Forty-eight a year, eight per car. Stacked hoops shield a safety scanner on the end of a transfer car from pallet trucks and feet. Positions are forward of the end beam's face and sideways from the scanner's centre line.

- The scanner's front is a half cylinder of radius 51 about an axis at 92. It needs 15 of free space all round.
- Two upright side plates carry the hoop. Their inner faces are at ±94, and they run from 6 to 60 forward. Nothing may lie behind 6.
- A rib, 6 wide, stands between neighbouring hoops, except in the lowest gap, at the very front, from 164 to 184.
- The cage may reach 205 forward.
- A pallet truck can push one hoop's front with 1,000 N.
- The scanner looks out between hoops, so each should be thin in height.

A flat U keeps the height small while the material stands edge-on to the blow. I laser-cut it from 8 mm S235. Bending a bar to this curve would need a former and give a less exact shape.

The front is a half ring, 80 inside and 102 outside, centred 83 forward. It leaves 20 in front of the scanner and 29 beside it, and reaches 185. The band is 22 wide, which covers the rib's 20.

Treated as a straight beam 182 long between its legs, the hoop sees 1,000 x 182 / 4 = 45.5 N m. With a modulus of 645 mm³ that makes 70 MPa, and the curve lowers it.

From 60 back to 6 the legs are cut down to 14 wide, so they fit between the side plates. The step left at 60 butts against the plates' front edges: it locates the hoop for welding, and a frontal push goes straight into the plates.

The model, in FreeCAD:

```python
"""Cage hoop."""

import FreeCAD as App
import Part
from FreeCAD import Vector

PLATE = 6
FOOT = 8
CAGE_R = 102
CAGE_IN = 80
CAGE_MID = 83
CHEEK_L = 54
CHEEK_X = 94
SIDES = (-1, 1)


def block(x0, x1, y0, y1, z0, z1):
    corner = Vector(min(x0, x1), min(y0, y1), min(z0, z1))
    return Part.makeBox(abs(x1 - x0), abs(y1 - y0), abs(z1 - z0), corner)


def cage_outline(r):
    left = Vector(-r, -CAGE_MID, 0)
    right = Vector(r, -CAGE_MID, 0)
    arc = Part.Arc(left, Vector(0, -CAGE_MID - r, 0), right).toShape()
    sides = Part.makePolygon([right, Vector(r, -PLATE, 0), Vector(-r, -PLATE, 0), left])
    return Part.Face(Part.Wire([arc] + sides.Edges))


ring = cage_outline(CAGE_R).extrude(Vector(0, 0, FOOT))
ring = ring.cut(cage_outline(CAGE_IN).extrude(Vector(0, 0, FOOT)))
for s in SIDES:
    ring = ring.cut(block(s * CHEEK_X, s * CAGE_R, -PLATE - CHEEK_L, 0, 0, FOOT))

result = ring.removeSplitter()
Part.show(result)
```
